A user changes the length of a wrench handle by pulling back a collar, wearing gloves. Design that collar; 6,000 a year.

It slides on a tube nose of 30 mm diameter. From the tube's front end:

- 3 mm: a stop ring of 2 mm wire, 32 mm across, which limits forward travel.
- 7.5 mm, top: a 5 mm lock ball. Let forward, the collar must hold the ball's top within 15.1 mm of the axis; pulled back, it must let it rise to 16.9 mm.
- 17.5 mm, bottom: a 6 mm guide ball, its top 16 mm from the axis. It must stay covered in every position.
- 40 to 41.5 mm: a washer, 35.7 mm across, against a shoulder where the tube grows to 32 mm. It backs a spring 33.8 mm outside, to be 19.5 mm long at rest.

Travel should be 4 to 8 mm and end on a firm stop. The user must see which way to pull. Rain and grit get everywhere.

One inner land does the locking. It is 30.2 mm in bore and covers the lock ball at rest. Pulled back 6.5 mm, the collar brings its 34.4 mm mouth over that ball, which can then rise. The land is long enough to stay over the guide ball throughout. A channel through it fits that ball and also keys the collar, so the arrow stays in place.

A 45° face at the land's front rests on the stop ring. Behind the land, a 34.4 mm chamber holds the spring. It widens to a 36 mm skirt that slides over the washer, and the step between them meets the washer after 6.5 mm.

The outside is 41 mm by 42.5 mm, slightly waisted, with seven flutes for a glove and a milled arrow.

Every bore opens from one end or the other, so the collar is turned from thick tube. C45, hardened, resists denting by the balls, and chrome keeps rust off.

CAD program (CadQuery, mm):

```python
"""Collar, at rest. x runs back along the tube's axis, with the tube's front end at x = 82.5; z is up."""

import math
import cadquery as cq

PLAY = 0.1
NOSE_D, NOSE_END, SNAP_X, SNAP_WIRE = 30, 124, 85.5, 2  # the tube's nose and its stop ring, DIN 7993 A30
GUIDE_D = 6
COLLAR_D, COLLAR_X, COLLAR_END, MOUTH_BORE = 41, 82.5, 125, 34.4
LINES_X, LINE_DEPTH = (87, 101), 0.2
RIBS, RIB_FIRST, RIB_PITCH, FLUTE_R, FLUTE_DEPTH = 7, 104.3, 2.9, 1, 0.6
WAIST_R, WAIST_DEPTH = 75, 0.8
ARROW, ARROW_DEPTH, ARROW_TILT = [(89, 1.5), (94, 1.5), (94, 3.5), (100, 0)], 0.5, 18
LAND_D, LAND_END, LAND_LEAD, CHAMBER_D, CHANNEL_DEPTH = 30.2, 103, 0.4, 34.4, 1
PULL, SKIRT_D = 6.5, 36  # the step to the skirt meets the washer, and ends the collar's pull
WASHER_T = 1.5
GUIDE_Z = (NOSE_D - GUIDE_D) / 2 + CHANNEL_DEPTH
LAND_X = SNAP_X + SNAP_WIRE / math.sqrt(2) - (LAND_D - NOSE_D) / 2
WAIST = (RIB_FIRST + (RIBS - 1) * RIB_PITCH / 2, COLLAR_D / 2 - WAIST_DEPTH + WAIST_R)
FLUTES = [(x, WAIST[1] - math.sqrt(WAIST_R**2 - (x - WAIST[0]) ** 2) - FLUTE_DEPTH) for x in (RIB_FIRST + k * RIB_PITCH for k in range(RIBS))]
FLUTES = [(x, COLLAR_D / 2 - LINE_DEPTH) for x in LINES_X] + FLUTES  # x and radius of each floor
STEP_X = NOSE_END - WASHER_T - PULL

r, mouth, land, chamber = COLLAR_D / 2, MOUTH_BORE / 2, LAND_D / 2, CHAMBER_D / 2
outline = [
    (COLLAR_X, mouth), (COLLAR_X, r), (COLLAR_END, r), (COLLAR_END, SKIRT_D / 2), (STEP_X, SKIRT_D / 2), (STEP_X, chamber), (LAND_END, chamber),
    (LAND_END, land + LAND_LEAD), (LAND_END - LAND_LEAD, land), (LAND_X, land), (LAND_X - mouth + land, mouth),
]
profile = (
    cq.Sketch()
    .polygon(outline + outline[:1])
    .vertices("<X and >Y").fillet(1.5).reset()
    .vertices(">X and >Y").fillet(1).reset()
    .push([WAIST]).circle(WAIST_R, mode="s").reset()
    .push([(x, floor + FLUTE_R) for x, floor in FLUTES]).circle(FLUTE_R, mode="s").reset()
)
collar = cq.Workplane("XY").placeSketch(profile).revolve(360, (0, 0, 0), (1, 0, 0))

arrow = (
    cq.Workplane("XZ", origin=(0, -r, 0))
    .polyline(ARROW + [(x, -z) for x, z in ARROW[-2::-1]])
    .close()
    .extrude(-ARROW_DEPTH)
    .rotate((0, 0, 0), (1, 0, 0), -ARROW_TILT)
)
collar = collar.cut(arrow)

# Channel for the guide ball, right through the land; it keys the collar
channel = (
    cq.Workplane("YZ", origin=(COLLAR_X, 0, -GUIDE_Z - PLAY))
    .circle(GUIDE_D / 2)
    .extrude(LAND_END + 1 - COLLAR_X)
)
collar = collar.cut(channel)

result = collar
```
